A rubber cable of any size from 11.5 to 22 mm must be held in an outdoor plug against a 100 N pull, without turning when the gland nut is tightened. Measured from a hard seat towards the cable's end, the plug's tail has a bore of 37.5 mm, widening slightly over 32 mm, with six grooves 3.6 mm wide out to radius 19.9; a seal's flange, 32.6 mm across and 2 mm thick, lies on the same seat. The nut's cone, at 50 degrees to the axis, narrows from radius 20.3 at 38 mm to 11.4 at 45.5 mm, and moves 6 mm towards the seat with a thrust of up to 550 N. Yearly need: 100,000.

The clamp must bend far and spring back, so it is tough PA6, moulded with its fingers open. A ring 2 mm thick stands on the seat round the seal's flange, and six splines, 3.2 mm wide, run in the grooves.

Six fingers lead back from the ring into the cone. Their claws stand 22.5 mm apart, which passes the thickest cable. On the thinnest they move in 5.5 mm each over about 34 mm of finger: 1.5 x 2 x 5.5 / 34² = 1.4% strain. The thicker ends and the thrust add to this, and I estimate less than 3% in all, still to be tested.

Each finger also works as a strut for about 90 N, so it thickens from 2 mm at the ring to 3.5 mm near the knee. It tapers from 10 to 4.4 mm in width, which leaves room for the tips to close together. The slots end in 1.2 mm radii. A pull on the cable draws the claws further into the cone.

The model, in FreeCAD:

```python
"""Collet."""

import math

import FreeCAD as App
import Part
from FreeCAD import Vector

DRAFT = 0.5
COLLET_R, COLLET_T, COLLET_RING_L = 18.6, 2, 7
SPLINE_R = 19.5
SPLINE_W = 3.2
FINGERS, FINGER_ROOT_W, FINGER_TIP_W, SLOT_R = 6, 10, 4.4, 1.2
KNEE, CLAW, CLAW_RAMP = (18.2, 39.7), (11.25, 41), 1.3  # the claws stand 22.5 apart, and close to 9
FINGER_NECK = (14.7, 39)  # the fingers thicken inward towards the knee, so that the nut's thrust doesn't buckle them
COLLET_BORE = [(COLLET_R - COLLET_T, 0), (COLLET_R - COLLET_T - 0.1, COLLET_RING_L), (*FINGER_NECK, 1.5), CLAW]
COLLET_L = CLAW[1] + 0.5 + CLAW_RAMP
UP = Vector(0, 0, 1)


def section(*corners):
    """A closed outline, upright in the XZ plane; a corner's third number rounds it."""
    points = [Vector(corner[0], 0, corner[1]) for corner in corners]
    bends = []
    for i, corner in enumerate(corners):
        point = points[i]
        if len(corner) == 2:
            bends.append([point])
            continue
        radius = corner[2]
        back = (points[i - 1] - point).normalize()
        ahead = (points[(i + 1) % len(points)] - point).normalize()
        half = back.getAngle(ahead) / 2
        reach = radius / math.tan(half)
        middle = point + (back + ahead).normalize() * (radius / math.sin(half) - radius)
        bends.append([point + back * reach, middle, point + ahead * reach])
    edges = []
    for i, bend in enumerate(bends):
        edges.append(Part.LineSegment(bends[i - 1][-1], bend[0]).toShape())
        if len(bend) == 3:
            edges.append(Part.Arc(*bend).toShape())
    return Part.Face(Part.Wire(edges))


def turned(*corners):
    """The solid of an outline (radius, z) about the upright axis."""
    return section(*corners).revolve(Vector(0, 0, 0), UP, 360)


def finger_comb():
    """What the slots leave of the collet: its ring and the tapered fingers."""
    root, tip, foot, top = FINGER_ROOT_W / 2, FINGER_TIP_W / 2, COLLET_RING_L - SLOT_R, COLLET_L + 0.5
    outline = section(
        (-root - SLOT_R, 0), (root + SLOT_R, 0), (root + SLOT_R, foot), (root, foot, SLOT_R), (tip, top),
        (-tip, top), (-root, foot, SLOT_R), (-root - SLOT_R, foot),
    )
    finger = outline.rotated(Vector(0, 0, 0), UP, 90).extrude(Vector(COLLET_R + 1, 0, 0))
    fingers = [finger.rotated(Vector(0, 0, 0), UP, i * 360 / FINGERS) for i in range(FINGERS)]
    return Part.makeCylinder(COLLET_R + 3, foot).multiFuse(fingers).removeSplitter()


def splines():
    """The drafted splines around the ring, one below each slot."""
    height = COLLET_RING_L - SLOT_R
    wires = []
    for z in (0, height):
        inset = z * math.tan(math.radians(DRAFT))
        x1, x2, y = COLLET_R - 0.6 + inset, SPLINE_R - inset, SPLINE_W / 2 - inset
        wires.append(Part.makePolygon([
            Vector(x1, -y, z), Vector(x2, -y, z), Vector(x2, y, z), Vector(x1, y, z), Vector(x1, -y, z),
        ]))
    spline = Part.makeLoft(wires, True, True)
    return [spline.rotated(Vector(0, 0, 0), UP, (i + 0.5) * 360 / FINGERS) for i in range(FINGERS)]


collet = turned(
    *COLLET_BORE, (CLAW[0], COLLET_L - CLAW_RAMP), (CLAW[0] + CLAW_RAMP, COLLET_L), (*KNEE, 0.6), (COLLET_R, 0)
)
collet = collet.common(finger_comb())
collet = collet.multiFuse(splines()).removeSplitter()

result = collet
Part.show(result)
```
